- Role: the spar that ties one card propeller blade to the hub of a model airboat.
- Datum: the spar's inner end.
- The hub pinches the first 10 mm between two half-round grooves of 2.42 mm diameter, closed by a screw. Small plastic ridges must be able to bite into the surface.
- The spar must turn in the eased grooves, so that pupils can set the blade's angle.
- The blade is 1 mm card, 60 mm long. It starts 15 mm out, with one long edge against the spar, and tape folds round both.
- Nothing may reach beyond 80 mm from the shaft, or it can strike the shut switch lever below. The datum end lies 4 mm behind the point nearest the shaft, which is 5 mm away.
- Load: 3 N outward pull in running, whose line passes 2 mm beside the spar where it leaves the hub, plus 0.02 N of thrust across the blade.
- Splashes; pupils handle it. 60,000 a year.

A round rod of 2.5 mm fits the grooves with a slight pinch and turns when they open. I choose bamboo skewer: stiff along its length, light on a spinning part, and soft enough at the surface for the ridges to bite.

It is 75 mm long, the 15 mm up to the blade plus the blade's full 60 mm. Card of 1 mm bends easily when damp, so I back the whole edge instead of stopping partway. The tip ends about 71 mm from the shaft, inside the limit.

Stress is no concern. The pull bends the stick most at the hub, where 3 N × 2 mm = 6 N mm is 4 MPa. Its direct tension, 3 N on 4.9 mm², adds 0.6 MPa, and the thrust about as much. Drawn skewer is already round and to size, so the only work is sawing to length. Both ends are plain and square, without the usual point.

The part in CadQuery (millimetres):

```python
"""Stick."""

import cadquery as cq

BLADE_LENGTH = 60
STICK_D = 2.5
STICK_OUT = 15
d = STICK_D
length = STICK_OUT + BLADE_LENGTH

result = cq.Workplane("XY").circle(d / 2).extrude(length)
```
